Background: a wiper blade must press evenly on a camera window although arm and window vary in height. This spring joins arm and blade holder. 150 a year.

Distances from the wiper's axis, heights from the window's face:
- the arm is 7 mm wide, its top 9.35 mm high, with M3 threads at 14 and 24 mm; it ends at 29 mm;
- the holder is 7 mm wide and runs from 34 to 98 mm, its top 7.76 mm high, with M3 threads at 62 and 70 mm;
- the blade is 63 mm long, and wants about 13 N per metre, or 0.8 N at its middle, 66 mm out;
- half a millimetre of height error may change that by a quarter at most.

Rain, frost and frequent wiping.

I need a soft spring, so that height errors hardly matter. A strip of 301 spring steel, 0.38 mm thick and 7 wide, is free from the arm's outer screw head to the blade's middle, from 27 to 66 mm from the axis, since the blade's load lifts it off the arm's end. With that load at 66 mm it gives about 3.2 mm per newton. An error of 0.5 mm then changes the force by 0.16 N, within the quarter allowed, but only if the blade can tilt about its middle.

Two screws in the holder's top don't allow that, because they fix it to the strip and leave only 32 mm free. With the blade flat on the window the strip must then bend into an S, and its stiffness is 12 × 6180 / 32³ = 2.3 N/mm: 0.5 mm asks for 1.1 N, or the blade tilts and presses at one end. So the holder tilts on a 2 mm cross pin at 66 mm, which passes through two ears folded down from the leaf beside it. The leaf runs 1.6 mm above the holder's top and sags 0.4 mm under its preload, so a height error of 0.5 mm still leaves 0.7 mm between them.

The holder's designer is asked for a cross hole at 66 mm, 2.4 mm below the holder's top, reamed for a press fit on a 2 x 10 mm stainless dowel pin. The pin turns in the ears' 2.2 mm holes. The holder's two threads are then not needed.

The 0.8 N comes from preload: the strip is bent down 4 degrees next to the arm, 30 mm from the axis, so that the unfitted blade would sit 2.5 mm too low. The program draws it level, as it sits on the window. The stress is highest at the edge of the arm's outer screw head, 0.8 × 39 / 0.168 = 186 MPa, far below the limit of spring steel, so it should not tire.

Two screws hold the strip on the arm, and the pin, held in both ears, keeps the holder from twisting. On edge the strip is 7 mm deep, so it stays stiff in the wiping direction; only a short neck beside the ears is 4 mm, so that their bends don't tear it. The ears' inside radius is 1.5 mm, four times the thickness, which half-hard strip takes. It is laser cut, bent, and brushed along its edges.

The part in FreeCAD (millimetres):

```python
"""Wiper leaf, drawn as it sits on the window; it points along -x from the wiper's axis. Bent down 4 degrees next to the arm, 30 mm out, or 2.5 mm at the blade's middle, it presses the blade on with 0.8 N, or 13 N a metre."""

import FreeCAD as App
import Part
from FreeCAD import Vector

CLEAR = {2.5: 2.9, 3: 3.4, 4: 4.5, 5: 5.5, 6: 6.6, 8: 9}
T_WALL = 4.76
T_DECK = 6.35
WIPER_W = 7
WIPER_Z = 3
LEAF_T = 0.38
LEAF_SCREWS = (14, 24)
PIN_X, PIN_HOLE = 66, 2.2  # the holder tilts on a 2 mm cross pin
EAR_LONG, EAR_GAP, EAR_BEND, EAR_END = 6, 0.25, 1.5, 2  # the gap to the holder's side, and how far an ear goes below the pin's middle
NECK_W, RELIEF = 4, 1  # beside the ears' bends


def arch(half_width, bottom, top, r):
    """A block as long as the ears, centred on the pin, with its two long top edges rounded."""
    block = Part.makeBox(EAR_LONG, 2 * half_width, top - bottom, Vector(-PIN_X - EAR_LONG / 2, -half_width, bottom))
    edges = [e for e in block.Edges if e.CenterOfMass.z > top - 0.01 and abs(e.CenterOfMass.y) > half_width - 0.01]
    return block.makeFillet(r, edges)


def pierce(part, places, way, d, reach=8):
    """Holes through a thin wall, reach to both sides of places."""
    return part.cut([Part.makeCylinder(d / 2, 2 * reach, p - way * reach, way) for p in places])


LEAF_Z = WIPER_Z + T_DECK  # on the arm, and level from there over the holder
PIN_Z = WIPER_Z + T_WALL / 2  # halfway up the holder

shoulder, ear, low = EAR_LONG / 2 + RELIEF - PIN_X, WIPER_W / 2 + EAR_GAP, PIN_Z - EAR_END

leaf = Part.makeBox(4 - LEAF_SCREWS[0] - shoulder, WIPER_W, LEAF_T, Vector(shoulder, -WIPER_W / 2, LEAF_Z))
neck = Part.makeBox(shoulder + PIN_X, NECK_W, LEAF_T, Vector(-PIN_X, -NECK_W / 2, LEAF_Z))
leaf = leaf.fuse(neck).removeSplitter()
corners = [
    e for e in leaf.Edges
    if abs(e.CenterOfMass.x - shoulder) < 0.01 and abs(abs(e.CenterOfMass.y) - NECK_W / 2) < 0.01
]
leaf = leaf.makeFillet(0.5, corners)

ears = arch(ear + LEAF_T, low, LEAF_Z + LEAF_T, EAR_BEND + LEAF_T).cut(arch(ear, low - 1, LEAF_Z, EAR_BEND))
leaf = leaf.fuse(ears).removeSplitter()

leaf = pierce(leaf, [Vector(-x, 0, LEAF_Z) for x in LEAF_SCREWS], Vector(0, 0, 1), CLEAR[3])
leaf = pierce(leaf, [Vector(-PIN_X, 0, PIN_Z)], Vector(0, 1, 0), PIN_HOLE)

result = leaf
Part.show(result)
```
